Background: the last gear of a robot's wrist joint turns the tilting head through ±120°. It is fixed to a trunnion that passes through a bearing in the housing wall. Heights run outward from the head's side face.

Requirements:
- Seat on the trunnion at height 36 mm, with a 60 mm spigot 6 mm high.
- On an 80 mm circle the trunnion has ten equal places: nine for M12 screws of class 12.9 into the head, one for a 12 mm pin.
- Mesh with a pinion of module 4, 13 teeth, shift +0.4, at 134 mm between centres, face from 25 to 57 mm.
- Clear the bearing's boss, 158 mm across at its top (height 34 mm) and 160 mm at its foot, and the pinion bearing's boss at 24 mm.
- Another wheel, 158 mm across, turns above height 58 mm on the pinion's shaft.
- Torque is 1,206 N m steady and 2,400 N m at peak, both ways, in oil.
- Teeth cannot be ground after hardening. Make 1,500 a year.

The pinion and centre distance fix 54 teeth of module 4 with a shift of −0.4. At peak the teeth carry 2,400 / 0.108 = 22 kN, so they need width, but the seat at 36 mm and the next wheel at 58 mm leave little.

The answer is a dished wheel. Its rim reaches down over the bearing boss, from 57 to 26 mm, and gives 31 mm of tooth width. The dish is 170 mm across and 10 mm deep, about 5 mm clear of the boss all round. It leaves 16 mm of metal under the tooth roots. The web above the seat is 21 mm thick.

Nine 13.5 mm holes pass the screws. At some 64 kN each and a friction of 0.12, they hold 9 × 64 × 0.12 × 40 = 2,760 N m, above the peak. This needs seat and trunnion wiped free of oil before they are joined: at a friction of 0.08 the screws would hold only 1,840 N m. The screw heads rise to 69 mm and reach 49 mm from the axis, while the next wheel comes no nearer than 134 − 79 = 55 mm. The tenth hole takes the pin.

The wheel starts as a rolled ring of 16MnCr5, then is turned, hobbed and case-hardened. Only the 60 mm bore and the seat round it are ground, in one setting: the bore centres the wheel on the spigot, and the seat squares it, which a spigot 6 mm high cannot.

At the seat, where the spigot enters, the bore has a chamfer of 0.8 mm, which clears a radius of up to 0.8 mm at the spigot's foot. A sharp edge would ride on any radius there and hold the wheel off its seat.

The model, in CadQuery:

```python
"""Tilt wheel."""

import math
import cadquery as cq

LEAD = 0.8  # lead-in chamfer of bores and shaft ends
CLEARANCE = {3: 3.4, 4: 4.5, 5: 5.5, 6: 6.6, 8: 9, 10: 11, 12: 13.5, 16: 17.5}


def polar(r, degrees):
    return r * math.cos(math.radians(degrees)), r * math.sin(math.radians(degrees))


def spaced(count, first=0.0):
    return [first + 360 * k / count for k in range(count)]


SET = 0.005
MODULE, TEETH, SHIFT, THINNING = 4, 54, -0.4, SET
PITCH = MODULE * TEETH / 2
TIP = PITCH + MODULE * (1 + SHIFT)
ROOT = TIP - 2.25 * MODULE


def toothed(z0, z1):
    """A gear with 20 degree involute teeth, one of them on +x."""
    alpha = math.radians(20)
    base = PITCH * math.cos(alpha)
    half = (math.pi / 2 + 2 * SHIFT * math.tan(alpha) - THINNING / MODULE) / TEETH + math.tan(alpha) - alpha
    radii = [base + (TIP - base) * f for f in (0, 0.12, 0.35, 0.65, 1)]
    flank = [(r, math.degrees(half - math.tan(math.acos(base / r)) + math.acos(base / r))) for r in radii]
    w = flank[0][1]
    sketch = cq.Workplane("XY", origin=(0, 0, z0)).moveTo(*polar(ROOT, -w))
    for a in spaced(TEETH):
        up, down = ([polar(r, a + side * v) for r, v in flank] for side in (-1, 1))
        sketch = (
            sketch.lineTo(*up[0])
            .spline(up[1:], includeCurrent=True)
            .lineTo(*down[-1])
            .spline(down[-2::-1], includeCurrent=True)
            .lineTo(*polar(ROOT, a + w))
            .lineTo(*polar(ROOT, a + 360 / TEETH - w))
        )
    return sketch.close().extrude(z1 - z0)


CHEEK = 103
GEAR_BEARING = (100, 140, 20)
TILT_SEAL = (100, 120, 8)
SEAL_STOP = 2
GEAR_MOUTH = CHEEK + SEAL_STOP + TILT_SEAL[2] + 1 + GEAR_BEARING[2]
TILT_SIDE = 100
WHEEL_5_SPIGOT = 60
WHEEL_5_Y = (126, 157)
WHEEL_5_PLACES, WHEEL_5_PIN = [polar(40, a) for a in spaced(10)], (12, 75, 20)  # nine screws, and a spring pin that clocks wheel and trunnion: across, long, and sunk
WHEEL_5_SCREW = 12

Z0, Z1 = (y - TILT_SIDE for y in WHEEL_5_Y)
TILT_WHEEL_SEAT, TILT_WHEEL_DISH = GEAR_MOUTH - TILT_SIDE + 2, 170  # the rim reaches over the bearing

# The chamfers of the teeth run on past their tips
BEYOND = 2
TILT_WHEEL_OUTSIDE = [
    (TIP - LEAD, Z0),
    (TIP + BEYOND, Z0 + LEAD + BEYOND),
    (TIP + BEYOND, Z1 - LEAD - BEYOND),
    (TIP - LEAD, Z1),
]
# The dish, then the bore, which is chamfered at the seat too and so clears a radius at the spigot's foot
TILT_WHEEL_INSIDE = [
    (TILT_WHEEL_DISH / 2 + LEAD, Z0),
    (TILT_WHEEL_DISH / 2, Z0 + LEAD),
    (TILT_WHEEL_DISH / 2, TILT_WHEEL_SEAT),
    (WHEEL_5_SPIGOT / 2 + LEAD, TILT_WHEEL_SEAT),
    (WHEEL_5_SPIGOT / 2, TILT_WHEEL_SEAT + LEAD),
    (WHEEL_5_SPIGOT / 2, Z1 - LEAD),
    (WHEEL_5_SPIGOT / 2 + LEAD, Z1),
]

blank = (
    cq.Workplane("XZ")
    .polyline(TILT_WHEEL_OUTSIDE + TILT_WHEEL_INSIDE[::-1])
    .close()
    .revolve(360, (0, 0, 0), (0, 1, 0))
)

top = cq.Workplane("XY", origin=(0, 0, Z1))
gear = (
    toothed(Z0, Z1)
    .intersect(blank)
    .copyWorkplane(top)
    .pushPoints(WHEEL_5_PLACES[:1])
    .hole(WHEEL_5_PIN[0])
    .copyWorkplane(top)
    .pushPoints(WHEEL_5_PLACES[1:])
    .hole(CLEARANCE[WHEEL_5_SCREW])
)

result = gear
```
